- Lower half of a model airplane retract's case; it locates leg and drive. Datum: x from the mounting plate's closed edge, y from its outer face, depth from the seam.
- Leg: 5.5 mm journal at x 19, y 8.8; 11.7 mm wide. Its folded 3 mm strut lies outside, along x at y 8.8.
- Drive pin: flats 2.4 mm apart, end 7.35 deep, sliding at y 16.8 between x 8.7 and 29.3; it presses with 61 N.
- Drive axis, y 17.8: 2 mm journal, x 1.9–4.9; 7.7 mm thrust ring, x 36.5–38.9; 12.4 × 8 × 1 plates from x 38.8 and 45.6; 12 × 10 motor, x 46.6–61.6, its tabs to x 63, depth 4.5. Gears between the plates: 5.82 across, to depth 6.42.
- Board: 28.2 × 13.8 × 0.8, from x 4.9, y 22.2. Two end switches, 3.5 wide, reach from it to y 20.7, at x 4.9–7.7 and 30.3–33.1.
- Lead: three 0.9 mm cores on edge at y 23.4, out through the tail's end at x 66. Two 0.6 mm motor wires run under them, to depth 2.6.
- Plate's back: y 2.5. Its 2 mm screws enter 5.5 at x 2.2, depth 5.5 and x 26.4, depth 8.5.
- Upper half's 1.4 mm screws enter 4.5 at (2.5, 12.2), (2.5, 22.6), (34.6, 14.4), (63.7, 15.4). Its 1.4 mm pegs enter 1.5 at (2.2, 5.5), (34.85, 21.2).
- Dust, damp; 60,000 yearly.

This half has to hold many small pieces in line, so one moulding in PA6-GF30 carries all their seats. They open at the seam, and everything drops in from there.

- The side wall is 2.5 mm thick beside the leg. It holds the 5.6 mm pivot bore and the pin's track.
- The track is 2.5 mm wide and has no draft, so the pin's flat bears over its full depth. 61 N on 1.15 × 1.6 mm gives 33 MPa.
- The tail is round, with a 7.5 mm radius, and flat at y 12.5. That clears the strut's inner side by 2.2 mm. The motor's flat is at y 12.8, so a wall there would be 0.3 mm thick; a window replaces it.
- Pockets thin the side wall to 1.3 mm and core out the block behind the plate. The end wall has only the journal's seat and two screw pilots in it and stays 4.2 mm thick, against 1 mm at the back, so it may sink or hold voids; cut first mouldings open there.
- The 1.4 mm screws get 1.1 mm pilots, 5.3 deep. The plate's pilots run across the mould's pull and need a slide.

The part in build123d (millimetres):

```python
"""Lower half. X and Y are the brief's, and the seam is z = 0. It is shaped above the seam and mirrored below it at the end, so depth is -z in the result."""

import functools
import math
from build123d import *

DRAFT = 1
LEAN = math.tan(math.radians(DRAFT))
LEAD_IN = 0.3
PLATE_T = 2.5
NOTCH_X = 14
END_SCREW, SIDE_SCREW = (2.2, 5.5), (26.4, 8.5)  # x and z of the plate screws, one of each in either half
PLATE_PILOT_D = 1.6
PLATE_PILOT_L = 6.5
LENGTH, DEPTH = 66, 25.1
HEAD_L, HEAD_H, HEAD_R, EDGE_R = 32.4, 8.5, 2.4, 0.4
NECK_X, TAIL_X, NECK_R = 32.8, 38.6, 4.4
NECK_ANGLES = (0, 50, 135)  # where the seam and the head's two edges run out on the tail
TAIL_R, TAIL_FLAT = 7.5, 12.5
TAIL_Y = DEPTH - TAIL_R
BOSS_R, BOSS_END = 2.4, 15
SCOOP_R, SCOOP_Y = 4.2, 8.2  # clears the folded strut
WINDOW_H, WINDOW_R = 3.65, 0.6
NECK_SCREW, TAIL_SCREW = (34.6, 14.4), (63.7, 15.4)
HEAD_SCREWS = [(2.5, 12.2), (2.5, 22.6)]
CASE_SCREWS = [*HEAD_SCREWS, NECK_SCREW, TAIL_SCREW]
RECESS_Z = 3.5
CASE_PILOT_D = 1.1
CASE_PILOT_L = 5.3
PIVOT_X, PIVOT_Y = 19, 8.8
HORN_BACK = 0.5
RIB = 1.2
PIVOT_BORE = 5.6
ARM, OFFSET = 8, 1  # from the pivot to the nut's pins, and on from them to the screw
PIN_Y = PIVOT_Y + ARM
AXIS_Y = PIN_Y + OFFSET
PIN_D = 3
PIN_FLATS = 2.4
TRACK_W = PIN_FLATS + 0.1
OVERTRAVEL = 1.7  # the drive pin rests this far past the end of the leg's swing
RESERVE = 0.6  # from there to the track's end, which the pin meets only if an end switch fails
STROKE = 2 * (ARM + OVERTRAVEL)
NUT_X = PIVOT_X - STROKE / 2
THREAD_X, THREAD_L = 4.9, 32.5
BEARING_BORE = 2
FLANGE_T = 0.6
BEARING_X = THREAD_X + THREAD_L
SPINDLE_POCKET = 2.15
CUSHION_LIP = 0.9
SQUEEZE = 0.1
CUSHION_X = BEARING_X - CUSHION_LIP + SQUEEZE
MOTOR_X, MOTOR_D, MOTOR_FLATS, CAN_L, CAP_L = 46.6, 12, 10, 14.1, 0.9
MOTOR_END = MOTOR_X + CAN_L + CAP_L
MOTOR_BOSS_D = 4
REAR_BOSS_L = 0.6
FRAME_W, FRAME_L, FRAME_T, FRAME_R = 8, 12.4, 1, 3.5
BAY_X, BAY_END = BEARING_X + FLANGE_T + CUSHION_LIP - SQUEEZE + FRAME_T, MOTOR_X - FRAME_T
BOARD_L = 28.2
BOARD_W = 13.8
BOARD_T = 0.8
BOARD_Y = 22.2
SWITCH = (2.8, 3.5, 1.5)
ROOM_H, MOUTH_X = 6, 33.6
WALL, POCKET_H, SEAT_PLAY, MOTOR_PLAY = 1, 7.2, 0.1, 0.15
RELIEF_X, RELIEF_H, RELIEF_WALL = (9.5, 28), 5.9, 0.8  # the back wall is thinner over the board's parts
END_WALL, STOP_X, STOP_Y = 4.2, NOTCH_X - 0.2, PIVOT_Y + HORN_BACK
SCREW_BOSS_R, NECK_WALL_X, NUT_ROOM_X = 2.2, 32.2, 32.7
NECK_WALL = [(MOUTH_X, 11.2), (NECK_WALL_X, 12.7), (NECK_WALL_X, 15.6), (NUT_ROOM_X, 16.4)]  # round the neck screw's boss
TRACK_X, TRACK_H, TRACK_LEAD_IN = (NUT_X - RESERVE - PIN_D / 2, NUT_X + STROKE + RESERVE + PIN_D / 2), 7.5, 0.2
SIDE_POCKETS, POCKET_Y, END_POCKET = [(6, 14.6), (23.4, 30.8)], 10.7, (4.5, 12.3, 3.9, 7.8)
SPINDLE_SEAT_X, SCREW_WAY, NECK_POCKET = 1.4, 3.6, (32, 35.5, 16.9, 19.5, 6)
CUSHION_CELL_R = 4
BAY_W, BAY_H, LINING_R = 6.4, 6.65, 6.55
CHANNEL_Y, CHANNEL_H, CLIP_X = 22.8, 2.7, (40, 43)
CELL_Y, CELL_H = 17.5, 5.2  # room for the motor's tabs
PEGS = [(2.2, 5.5), (34.85, 21.2)]
SOCKET_D = 1.5
SOCKET_L = 2.2
WIRE_D, WIRE_Y = 0.9, 23.4
PINCH_W = 0.8


def well(x0, x1, y0, y1, depth, radius=0.0):
    """A drafted pocket from the seam, of these sizes at its floor."""
    wider = 2 * depth * LEAN
    with BuildPart() as pocket:
        with BuildSketch() as plan:
            with Locations(((x0 + x1) / 2, (y0 + y1) / 2)):
                Rectangle(x1 - x0 + wider, y1 - y0 + wider)
            if radius:
                fillet(plan.vertices(), radius)
        extrude(amount=depth, taper=DRAFT)
    return pocket.part


def mouth(x0, x1, y0, y1, z=0.0):
    """The lead-in of a pocket of these sizes that starts at z."""
    with BuildPart() as flare:
        with BuildSketch(Plane.XY.offset(z)):
            with Locations(((x0 + x1) / 2, (y0 + y1) / 2)):
                Rectangle(x1 - x0 + 2 * LEAD_IN, y1 - y0 + 2 * LEAD_IN)
        extrude(amount=(LEAD_IN + 0.05) / math.tan(math.radians(30)), taper=30)
    return flare.part


def cradle(x0, x1, y0, y1, depth, radius, centre=AXIS_Y):
    """A drafted pocket whose floor is a cylinder along the tail."""
    with BuildPart() as pocket:
        add(well(x0, x1, y0, y1, depth))
        with Locations(((x0 + x1) / 2, centre)):
            Cylinder(radius, x1 - x0 + 2, rotation=(0, 90, 0), mode=Mode.INTERSECT)
    return pocket.part


def trough(x0, x1, width, depth, radius):
    """A drafted pocket on the drive's axis, with round corners to its floor."""
    with BuildPart() as pocket:
        with BuildSketch(Plane.YZ.offset(x0 - 1)) as section:
            with Locations((AXIS_Y, 0)):
                Trapezoid(width + 2 * (depth - radius) * LEAN, depth, 90 - DRAFT, align=(Align.CENTER, Align.MIN))
            fillet(section.vertices().group_by(Axis.Y)[-1], radius)
        extrude(amount=x1 - x0 + 2)
        add(well(x0, x1, 0, DEPTH, depth + 0.1), mode=Mode.INTERSECT)
    return pocket.part


def on_tail(angle):
    """The point (y, z) of the tail's round at that angle from the back seam."""
    return TAIL_Y + TAIL_R * math.cos(math.radians(angle)), TAIL_R * math.sin(math.radians(angle))


def neck():
    """The blend from the head's square section to the tail's round one."""
    back, front = DEPTH - HEAD_H * LEAN, on_tail(NECK_ANGLES[-1])[1]
    square = [Vector(NECK_X, *p) for p in ((DEPTH, 0), (back, HEAD_H), (TAIL_FLAT - NECK_R / 1.5, HEAD_H), (PLATE_T, HEAD_H), (PLATE_T, 0))]
    round_ = [Vector(TAIL_X, *p) for p in (*map(on_tail, NECK_ANGLES), (PLATE_T, front), (PLATE_T, 0))]
    lines = [Edge.make_line(a, b) for a, b in zip(square, square[1:] + square[:1])]
    arcs = [Edge.make_three_point_arc(*[(TAIL_X, *on_tail(t)) for t in (a, (a + b) / 2, b)]) for a, b in zip(NECK_ANGLES, NECK_ANGLES[1:])]
    blends = [Face.make_surface_from_curves(line, arc) for line, arc in zip(lines, arcs)]
    flats = [Face(Wire.make_polygon([square[k - 1], square[k], round_[k], round_[k - 1]])) for k in (-2, -1, 0)]
    ends = [Face(Wire(lines)), Face(Wire([*arcs, *Wire.make_polygon(round_[2:] + round_[:1], close=False).edges()]))]
    return Solid(Shell([*blends, *flats, *ends])).fix()


def creases(part):
    """The sharp edges of a half's outside, but for those on the seam and against the plate."""
    def bend(edge):
        a, b = [face.normal_at(edge @ 0.5) for face in part.faces() if edge in face.edges()]
        return a.get_angle(b)

    return [edge for edge in part.edges() if edge.center().Z > EDGE_R and edge.center().Y > PLATE_T + EDGE_R and bend(edge) > 35]


@functools.cache
def skin():
    """The outside of one half, above the seam."""
    with BuildPart() as half:
        # Head, neck and tail in a row
        add(neck())
        extrude(half.faces().sort_by(Axis.X)[-1], amount=LENGTH, dir=(1, 0, 0))
        extrude(half.faces().sort_by(Axis.X)[0], amount=NECK_X + 1, dir=(-1, 0, 0))
        # Ends, neck fillet and the tail's flat, with their draft
        with BuildSketch() as plan:
            Polygon((0, 0), (HEAD_L, 0), (HEAD_L, TAIL_FLAT), (LENGTH, TAIL_FLAT), (LENGTH, DEPTH + 1), (0, DEPTH + 1), align=None)
            fillet(plan.vertices().sort_by_distance((HEAD_L, TAIL_FLAT))[0], NECK_R)
        extrude(amount=HEAD_H + 1, taper=DRAFT, mode=Mode.INTERSECT)
        fillet(half.edges().sort_by_distance((0, DEPTH, HEAD_H / 2))[0], HEAD_R)
        fillet(creases(half.part), EDGE_R)
        # Boss for the plate screw beside the notch
        with BuildSketch(Plane.XZ.offset(-PLATE_T)):
            with Locations(SIDE_SCREW):
                Circle(BOSS_R)
        extrude(amount=PLATE_T - BOSS_END)
    return half.part


@functools.cache
def room():
    """The inside of one half, above the seam, with its openings"""
    back, board_x, frame_x = DEPTH - WALL, (PIVOT_X - BOARD_L / 2 - SEAT_PLAY, PIVOT_X + BOARD_L / 2 + SEAT_PLAY), BAY_X - FRAME_T - SEAT_PLAY
    board_y, pinch_y = (BOARD_Y - SEAT_PLAY / 2, BOARD_Y + BOARD_T + SEAT_PLAY / 2), (WIRE_Y - PINCH_W / 2, WIRE_Y + PINCH_W / 2)
    frame_y, motor_y = [(AXIS_Y - width / 2, AXIS_Y + width / 2) for width in (FRAME_W, MOTOR_FLATS)]
    with BuildPart() as inside:
        # Room of trunnion, nut and board; the block behind the plate is the stop for the folded leg
        with BuildSketch() as plan:
            Polygon((STOP_X, 0), (MOUTH_X, 0), *NECK_WALL, (NUT_ROOM_X, back), (END_WALL, back), (END_WALL, STOP_Y), (STOP_X, STOP_Y), align=None)
            fillet(plan.vertices().sort_by_distance((STOP_X, STOP_Y))[0], 1)
            with Locations(*HEAD_SCREWS):
                Circle(SCREW_BOSS_R, mode=Mode.SUBTRACT)
        extrude(amount=ROOM_H, taper=DRAFT)
        split(bisect_by=Plane.XZ.offset(-PLATE_T), keep=Keep.BOTTOM)
        # Scoop in the neck
        add(cradle(NECK_WALL_X, TAIL_X, PLATE_T, TAIL_FLAT + 1, SCOOP_R + 1, SCOOP_R, SCOOP_Y))
        # The nut's track, without draft so that the pin's flat bears over its whole depth
        with BuildSketch(Plane.XY.offset(ROOM_H)) as track:
            with Locations((PIVOT_X, PIN_Y)):
                Rectangle(TRACK_X[1] - TRACK_X[0], TRACK_W)
            fillet(track.vertices(), 0.5)
        extrude(amount=TRACK_H - ROOM_H)
        with BuildSketch(Plane.XY.offset(ROOM_H)):
            offset(track.sketch_local, TRACK_LEAD_IN)
        extrude(amount=TRACK_LEAD_IN, taper=45)
        # The board's slot with its lead-ins, room for the near switch, and pockets that keep the walls even
        add(well(*board_x, *board_y, BOARD_W / 2 + 2 * SEAT_PLAY))
        add(mouth(*board_x, *board_y))
        add(mouth(board_x[0] + 1, board_x[1] - 1, *board_y, ROOM_H))
        add(well(NUT_ROOM_X - 1, board_x[1] + SEAT_PLAY, BOARD_Y - SWITCH[2] - LEAD_IN, back, CHANNEL_H))
        add(well(*RELIEF_X, BOARD_Y, DEPTH - RELIEF_WALL - RELIEF_H * LEAN, RELIEF_H))
        for span in SIDE_POCKETS:
            add(well(*span, POCKET_Y, PIN_Y - TRACK_W / 2 - RIB, POCKET_H, 1))
        add(well(*END_POCKET, POCKET_H, 1))
        # Pivot bore with its lead-in
        with Locations((PIVOT_X, PIVOT_Y, ROOM_H)):
            Cylinder(PIVOT_BORE / 2, HEAD_H - ROOM_H, align=(Align.CENTER, Align.CENTER, Align.MIN))
            Cone(PIVOT_BORE / 2 + LEAD_IN, PIVOT_BORE / 2, LEAD_IN, align=(Align.CENTER, Align.CENTER, Align.MIN))
        # Pocket for the screw's far end, and the screw's way through the neck, which is cored out above it
        add(cradle(SPINDLE_SEAT_X, END_WALL + 0.5, AXIS_Y - BEARING_BORE, AXIS_Y + BEARING_BORE, BEARING_BORE, SPINDLE_POCKET / 2))
        add(mouth(SPINDLE_SEAT_X + LEAD_IN, END_WALL + 0.5, AXIS_Y - BEARING_BORE / 2, AXIS_Y + BEARING_BORE / 2))
        add(well(NECK_WALL_X - 0.5, BEARING_X, AXIS_Y - SCREW_WAY / 2, AXIS_Y + SCREW_WAY / 2, RECESS_Z - WALL))
        add(well(*NECK_POCKET))
        # Round cell of the thrust ring, which stays clear of the neck screw; slots of the two plates, and the gear bay between them
        add(cradle(CUSHION_X, BAY_X - 0.5, AXIS_Y - FRAME_W, AXIS_Y + FRAME_W, CUSHION_CELL_R + 0.1, CUSHION_CELL_R))
        add(trough(frame_x, BAY_X, FRAME_W + SEAT_PLAY, (FRAME_L + SEAT_PLAY) / 2, FRAME_R))
        add(trough(BAY_END - MOTOR_PLAY, MOTOR_X + 0.5, FRAME_W + SEAT_PLAY, (FRAME_L + SEAT_PLAY) / 2, FRAME_R))
        add(trough(BAY_X - 0.5, BAY_END + 0.5, BAY_W, BAY_H, BAY_W / 2 - 0.2))
        add(mouth(CUSHION_X - SQUEEZE, BAY_X + SQUEEZE, *frame_y))
        add(mouth(BAY_END - MOTOR_PLAY, MOTOR_X, *frame_y))
        # Motor cradle and its window
        add(cradle(MOTOR_X - SEAT_PLAY, MOTOR_END + MOTOR_PLAY, *motor_y, MOTOR_D / 2 + 0.2, (MOTOR_D + SEAT_PLAY) / 2))
        with BuildSketch(Plane.XZ.offset(-TAIL_FLAT)) as window:
            with Locations((MOTOR_X - WINDOW_H * LEAN, 0)):
                Trapezoid(MOTOR_END + MOTOR_PLAY - MOTOR_X + 2 * WINDOW_H * LEAN, WINDOW_H, 90 - DRAFT, align=(Align.MIN, Align.MIN))
            fillet(window.vertices().sort_by_distance((MOTOR_X, WINDOW_H))[0], WINDOW_R)
        extrude(amount=2, both=True)
        add(cradle(MOTOR_END - 1, MOTOR_END + REAR_BOSS_L + MOTOR_PLAY, AXIS_Y - MOTOR_BOSS_D, AXIS_Y + MOTOR_BOSS_D, MOTOR_BOSS_D, MOTOR_BOSS_D / 2 + 0.1))
        # Cell for the motor's tabs, and the wire channel along the back; its clip holds the lead on edge while the case is shut
        add(cradle(MOTOR_END - 0.5, LENGTH - WALL - 0.1, CELL_Y, DEPTH, CELL_H, LINING_R, TAIL_Y))
        for span in ((board_x[1] - 1, CLIP_X[0]), (CLIP_X[1], MOTOR_END)):
            add(cradle(*span, CHANNEL_Y, DEPTH, CHANNEL_H, LINING_R, TAIL_Y))
        add(cradle(CLIP_X[0] - 1, CLIP_X[1] + 1, *pinch_y, CHANNEL_H, LINING_R, TAIL_Y))
        add(mouth(CLIP_X[0] - 1, CLIP_X[1] + 1, *pinch_y))
        # The notch that grips the lead, with a lead-in on the seam and a flared edge outside
        add(well(LENGTH - 2, LENGTH + 1, *pinch_y, 1.5 * WIRE_D + SEAT_PLAY))
        add(mouth(LENGTH - 2, LENGTH + 1, *pinch_y))
        with BuildSketch(Plane.YZ.offset(LENGTH)):
            with Locations((WIRE_Y, 0)):
                RectangleRounded(PINCH_W + 2 * LEAD_IN, 3 * WIRE_D + 2 * LEAD_IN, PINCH_W / 2 + 0.1)
        extrude(amount=-LEAD_IN - 0.05, taper=45)
        split(bisect_by=Plane.XY)
    return inside.part


def plate_pilots():
    """Pilot holes for the two plate screws of one half, with a lead-in."""
    with BuildPart() as pins:
        with Locations(Plane((0, PLATE_T, 0), x_dir=(1, 0, 0), z_dir=(0, 1, 0))):
            with Locations(*[(x, -z) for x, z in (END_SCREW, SIDE_SCREW)]):
                Cone(PLATE_PILOT_D / 2 + 0.03, PLATE_PILOT_D / 2 - 0.03, PLATE_PILOT_L, align=(Align.CENTER, Align.CENTER, Align.MIN))
                Cone(PLATE_PILOT_D / 2 + LEAD_IN, PLATE_PILOT_D / 2, LEAD_IN, align=(Align.CENTER, Align.CENTER, Align.MIN))
    return pins.part


def pins(spots, d, length, lead_in=0.0, z=0.0):
    """Slightly tapered holes that rise from z."""
    taper = length * LEAN / 2
    with BuildPart() as holes:
        with Locations(*[(x, y, z) for x, y in spots]):
            Cone(d / 2 + taper / 2, d / 2 - taper / 2, length, align=(Align.CENTER, Align.CENTER, Align.MIN))
            if lead_in:
                Cone(d / 2 + lead_in, d / 2 - 0.1, lead_in + 0.1, align=(Align.CENTER, Align.CENTER, Align.MIN))
    return holes.part


def lower_holes():
    return pins(CASE_SCREWS, CASE_PILOT_D, CASE_PILOT_L, LEAD_IN) + pins(PEGS, SOCKET_D, SOCKET_L, 0.15)


with BuildPart() as half:
    add(skin())
    add(room(), mode=Mode.SUBTRACT)
    add(lower_holes(), mode=Mode.SUBTRACT)
    add(plate_pilots(), mode=Mode.SUBTRACT)
    mirror(about=Plane.XY, mode=Mode.REPLACE)

result = half.part
```
